The spindle turns a small camera head by 176° each way. Heights are along its axis from the upper bearing's top face, in mm.

- Two ball bearings, 17 x 26 x 5, sit in a fixed hub, the upper from 0 to -5, the lower from -15 to -20. The hub ends at 0. Their inner rings are about 19.9 outside.
- A gear with a 16 bore lies from +5 to +10. The camera's yoke stands on it with a 16.2 bore. Three M3 screws on a 12 radius pass down through both.
- Two cables, 2 and 2.5 in diameter, run up the middle with a thin sleeve round them and must twist freely. Their crimp contacts are threaded through.

The head weighs about 0.3 kg, the axis leans 33° from upright, and the drive gives up to 0.22 N m. Some water may drip in. No play is allowed along the axis. We build 40 a year.

Everything here is round and must run true, so the spindle is turned from bar in one piece. Stainless 303 machines easily and stands the drips.

The journal is 17.01 mm, a light press in both bearings. A 19.5 mm shoulder rests on the upper inner ring only. At the other end a groove of 16.2 mm takes a circlip, so the spindle cannot lift out. Right under the lower bearing this circlip would rub: it is about 20.8 mm across and its lugs reach 11.9 mm from the axis, but the inner ring ends at 9.95 mm, so it would touch the fixed seal and outer ring. The groove therefore starts 0.5 mm lower, at -20.5, and a spacer ring, 17.1 x 19.5 x 0.5, goes between bearing and circlip.

Above the shoulder is a flange, 31 mm across and 4 thick, which starts 1 mm clear of the hub. Three M3 threads in it clamp gear and yoke together. A 15.96 mm spigot centres the gear and reaches 2 mm into the yoke.

The 12 mm bore leaves the two cables plenty of room to twist. The thinnest wall, at the spigot, is still about 2 mm, ample for 0.22 N m. Both ends are chamfered by 0.5 mm to lead the bearings and the gear on.

The model, in FreeCAD:

```python
"""Pan spindle. z runs up its axis; the upper bearing's top face, the brief's 0, is at z = -60.5."""

import math
import FreeCAD as App
import Part
from FreeCAD import Vector

TIGHT = 0.02  # the journal is half of this over the bearings' bore


def polar(r, degrees):
    return r * math.cos(math.radians(degrees)), r * math.sin(math.radians(degrees))


GEAR_Z, GEAR_SCREWS = (-55.5, -50.5), [polar(12, turn) for turn in (0, 120, 240)]
PAN_BEARING = (17, 26, 5)
HUB_Z = (-80.5, -60.5)
SPINDLE_BORE, SPINDLE_END, FLANGE_D, FLANGE_T, SHOULDER_D, SPIGOT_D, SPIGOT_TOP = 12, -84, 31, 4, 19.5, 16, -48.5
CIRCLIP_GROOVE = 16.2  # groove diameter


def turned(profile):
    """A solid of revolution about z, from its (radius, height) corners."""
    points = [Vector(r, 0, z) for r, z in profile]
    face = Part.Face(Part.makePolygon(points + points[:1]))
    return face.revolve(Vector(0, 0, 0), Vector(0, 0, 1), 360)


def tube(outside, inside, length):
    return turned([(inside / 2, 0), (outside / 2, 0), (outside / 2, length), (inside / 2, length)])


CIRCLIP_SLOT = 1.1
CIRCLIP_SPACER = 0.5  # a ring on the lower inner ring keeps the circlip off the fixed seal and outer ring


def spindle_sides():
    """The spindle's outline from each end to its flange: the journal, and the gear's spigot."""
    journal, spigot, top = (PAN_BEARING[0] + TIGHT / 2) / 2, (SPIGOT_D - 0.04) / 2, GEAR_Z[0]
    lower = [
        (journal - 0.5, SPINDLE_END), (journal, SPINDLE_END + 0.5), (journal, HUB_Z[1]), (SHOULDER_D / 2, HUB_Z[1]),
        (SHOULDER_D / 2, top - FLANGE_T), (FLANGE_D / 2, top - FLANGE_T),
    ]
    return lower, [(spigot - 0.5, SPIGOT_TOP), (spigot, SPIGOT_TOP - 0.5), (spigot, top), (FLANGE_D / 2, top)]


lower, upper = spindle_sides()
spindle = turned([(SPINDLE_BORE / 2, SPINDLE_END), *lower, *upper[::-1], (SPINDLE_BORE / 2, SPIGOT_TOP)])
groove = tube(FLANGE_D, CIRCLIP_GROOVE, CIRCLIP_SLOT)
spindle = spindle.cut(groove.translated(Vector(0, 0, HUB_Z[0] - CIRCLIP_SPACER - CIRCLIP_SLOT)))
for x, y in GEAR_SCREWS:
    spindle = spindle.cut(Part.makeCylinder(1.5, FLANGE_T, Vector(x, y, GEAR_Z[0] - FLANGE_T)))  # M3

result = spindle
Part.show(result)
```
